This part closes a 2.2 m sheet-steel mast and carries the top of its lifting chain.

- Datum: mast's middle plane, inside of its front wall, top edge. Inside width 214 mm; rear lips 314 mm back.
- Side walls: 9 mm holes, 47 and 167 mm back, 35 mm down.
- Chain: two M8 studs, 45 mm either side, 132 mm back, together pulling 5 kN at worst.
- Fall arrester below: two M8 screws 56 mm to the right, 32 and 92 mm back; allow 2 kN.
- Rubber buffer below: M8 stud, middle, 241 mm back.
- Beacon on top: 57 mm back, cable, three M4 on 40 mm radius.
- A rear cover channel slides out upward; its 2 mm legs stand 43 to 45 mm either side, from 272 mm back. Its top screws go into two lugs welded under this part, 30 mm wide, 22 mm either side, 309 to 315 mm back.
- Guide rollers rise along the side walls to 58 mm below the top; the track bars on these walls end 55 mm below it.
- 300 a year.

The chain sets the thickness. Each stud pulls 2.5 kN, 62 mm from the side wall, so the plate bends with 155 N m. A 120 mm wide strip of 8 mm S235, less the stud's 9 mm hole, then sees about 130 MPa.

I laser-cut the plate and bend two flanges down, 214 mm over their outsides, so that they lie against the mast's walls. The side screws go straight into M8 threads in them, and no nuts are needed in the closed mast. Flanges 50 mm deep leave 5 mm above the track bars and 8 mm above the highest rollers.

The plate is 306 mm long and stays 4 mm clear of the front wall and rear lips. Two slots open to the rear let the cover channel slide past, and a tongue between them fills the channel's inside and carries its two lugs.

The buffer's hole and the beacon's three screw holes are tapped. The chain studs pass through plain 9 mm holes, so their nuts can be set from above.

CAD program (FreeCAD, mm):

```python
"""Mast cap. x runs to the left and y to the rear; y = 0 lies 137 behind the inside of the mast's front wall, and z = 0 is the mast's top edge."""

import math
import FreeCAD as App
import Part
from FreeCAD import Vector

HEAVY = 8
CLEAR = {3: 3.4, 4: 4.5, 5: 5.5, 6: 6.6, 8: 9, 10: 11, 12: 13.5}  # clearance holes, ISO 273 medium
MAST_X, MAST_FRONT, MAST_BACK, MAST_T = 110, -140, 180, 3
MAST_TOP = 2500
MAST_IN = MAST_X - MAST_T
CAP_T, CAP_FLANGE, CAP_SCREWS = HEAVY, 50, [(y, MAST_TOP - 35) for y in (-90, 30)]
BEACON = (0, -80)
BEACON_SCREWS = [(40 * math.sin(math.radians(a)), 40 * math.cos(math.radians(a))) for a in (0, 120, 240)]
STRIP_HALF = 45
STRIP_DEEP = 45
LIFT_Y = -5
JACK_X = 45
ARRESTER_X = -56
ARRESTER_Y = -75
ARRESTER_SCREWS = [(0, -30), (0, 30)]
TROLLEY_Y = (100, 203)
BUFFER_Y = TROLLEY_Y[0] + HEAVY / 2


def block(half, top, radius):
    """A block as long as the cap, from the flanges' lower edges up to top, with its two long upper edges rounded."""
    box = Part.makeBox(2 * half, MAST_BACK - MAST_FRONT - 14, top + CAP_FLANGE, Vector(-half, MAST_FRONT + 7, -CAP_FLANGE))
    edges = [e for e in box.Edges if abs(e.CenterOfMass.z - top) < 0.01 and abs(abs(e.CenterOfMass.x) - half) < 0.01]
    return box.makeFillet(radius, edges)


def holes(points, d):
    """Cylinders through the cap's top plate."""
    return [Part.makeCylinder(d / 2, CAP_T + 2, Vector(x, y, -CAP_T - 1)) for x, y in points]


def shifted(points, by):
    return [(x + by[0], y + by[1]) for x, y in points]


def both_sides(points):
    return [(s * x, y) for s in (1, -1) for x, y in points]


def make_mast_cap():
    cap = block(MAST_IN, 0, 10 + CAP_T).cut(block(MAST_IN - CAP_T, -CAP_T, 10))
    tongue = Part.makeBox(2 * (STRIP_HALF - 4), 7, CAP_T, Vector(4 - STRIP_HALF, MAST_BACK - 10, -CAP_T))  # this tongue fills the cover strip
    cap = cap.fuse(tongue).removeSplitter()

    cuts = []
    for s in (-1, 1):  # the strip slides in and out through these
        cuts.append(Part.makeBox(8, STRIP_DEEP + 3, CAP_T + 2, Vector(s * STRIP_HALF - 4, MAST_BACK - STRIP_DEEP - 3, -CAP_T - 1)))
    cuts += holes(shifted(ARRESTER_SCREWS, (ARRESTER_X, ARRESTER_Y)), CLEAR[8])
    for y, z in shifted(CAP_SCREWS, (0, -MAST_TOP)):
        cuts.append(Part.makeCylinder(8 / 2, 2 * MAST_X, Vector(-MAST_X, y, z), Vector(1, 0, 0)))  # tapped
    cuts += holes([(0, BUFFER_Y)], 8)  # tapped
    cuts += holes(both_sides([(JACK_X, LIFT_Y)]), CLEAR[8])
    cuts += holes([BEACON], 16)
    cuts += holes(shifted(BEACON_SCREWS, BEACON), 4)  # tapped
    return cap.cut(cuts).removeSplitter()


result = make_mast_cap()
Part.show(result)
```
